The front of a load port's table is an open box at waist height, where operators stand, lean and wipe. This part closes it.

Datum: tool wall y 0, table centre x 0, table underside z 0; forward is -y, in mm.
- Table top: its rim has its underside at z 82. Its outline runs forward along x ±185 to y -463, slants to (±87, -493) and goes straight across, with R10 at the side corners. The new part should be flush with it.
- Table floor: z 0 to 10, its edge 2 inside that outline.
- Side walls: outer faces at x ±185, ending at y -453, with a step 1.5 deep in the outer face back to y -440.7. Each has two M3 threads in this step, at y -446, z 13.5 and 71.5.
- A warning label, 100 x 40, goes on the front, centred at z 50.
- A person leans on the top's front edge with 500 N; the rim may bend and rest on this part.
- 10 to 40 °C, diluted isopropanol. 300 a year.

People touch and wipe this front every day, so it is bare 304 stainless steel, which has no paint to chip. One 1.5 mm strip is laser-cut and bent four times: 17 degrees at each front facet and 73 at each side corner, where the outside radius of 10 mm follows the table top. There is no seam.

Its ends lie in the side walls' 1.5 mm steps and finish flush, with 0.3 mm to spare. The height of 81.8 mm leaves 0.2 mm below the rim, so the top seats on its own supports. The middle is 174 mm wide and flat, enough for the label.

Four M3 screws hold it, two a side. A countersink for M3 would be 1.8 mm deep, more than the sheet, so the heads are low buttons. Should the rim bend and put all 500 N on the middle of the nose, each screw takes 125 N down. The load also lies 47 mm ahead of the screws, and the two on each side are 58 mm apart, which adds 500 x 47 / (2 x 58) = 203 N level. Together that is 238 N a screw, and the sheet at its hole takes 238 / (3 x 1.5) = 53 MPa, about a quarter of the 205 MPa at which 304 yields.

The part in build123d (millimetres):

```python
"""Table nose."""

from build123d import *

BACK = (0, 1, 0)
LEFT = (-1, 0, 0)
RIGHT = (1, 0, 0)


def both(size, about=0):
    return (about - size, about + size)


def grid(us, vs):
    return [(u, v) for u in us for v in vs]


CLEAR = {2: 2.4, 3: 3.4, 4: 4.5, 5: 5.5, 6: 6.6, 8: 9}
SHEET = 1.5
TABLE_W = 370
TABLE_H = 85
TABLE_Y, FACET_X, CORNER_Y, CORNER_R = -493, 87, -463, 10
TOP_RIM = 3
NOSE_END_Y = -441
NOSE_SCREWS = grid([-446], both(29, TABLE_H / 2))
BELOW = (Align.CENTER, Align.CENTER, Align.MAX)
CUT = Mode.SUBTRACT


def lying(origin, along, up):
    return Plane(origin, x_dir=along, z_dir=up).location


def spots(out, level, points):
    """Places on a face that looks along out; points give the two other coordinates, in the order x, y, z."""
    axis = [abs(c) for c in out].index(1)
    return [lying((*p[:axis], level, *p[axis:]), BACK if axis == 0 else RIGHT, out) for p in points]


def mirrored(half):
    """A list of corners from its right half."""
    return [(-p[0], *p[1:]) for p in reversed(half)] + half


def rounded(corners):
    """A face through corners (u, v) or (u, v, radius)."""
    with BuildSketch() as sketch:
        Polygon(*[c[:2] for c in corners], align=None)
        for u, v, radius in (c for c in corners if len(c) == 3):
            fillet(sketch.vertices().sort_by_distance((u, v, 0))[0], radius)
    return sketch.sketch


def folded(corners, t):
    """The section of a bent sheet: corners (u, v, inside radius) of one face, with the metal on their left."""
    points = [Vector(*c[:2]) for c in corners]
    ways = [(b - a).normalized() for a, b in zip(points, points[1:])]
    near, far = [], []
    for corner, point, a, b in zip(corners, points, ways[:1] + ways, ways + ways[-1:]):
        other = point + Vector(-a.Y - b.Y, a.X + b.X) * (t / (1 + a.dot(b)))
        turns_left = a.cross(b).Z > 0
        near.append((point.X, point.Y, *(r + t * turns_left for r in corner[2:])))
        far.append((other.X, other.Y, *(r + t * (not turns_left) for r in corner[2:])))
    return rounded(near + far[::-1])


def drilled(places, d, depth):
    with Locations(*places):
        Cylinder(d / 2, depth, align=BELOW, mode=CUT)


NOSE_SECTION = mirrored([(FACET_X, TABLE_Y, SHEET), (TABLE_W / 2, CORNER_Y, CORNER_R - SHEET), (TABLE_W / 2, NOSE_END_Y)])
NOSE_SCREW_SEATS = spots(LEFT, -TABLE_W / 2, NOSE_SCREWS) + spots(RIGHT, TABLE_W / 2, NOSE_SCREWS)

with BuildPart() as part:
    with BuildSketch():
        add(folded(NOSE_SECTION, SHEET))
    extrude(amount=TABLE_H - TOP_RIM - 0.2)
    drilled(NOSE_SCREW_SEATS, CLEAR[3], SHEET)

result = part.part
```
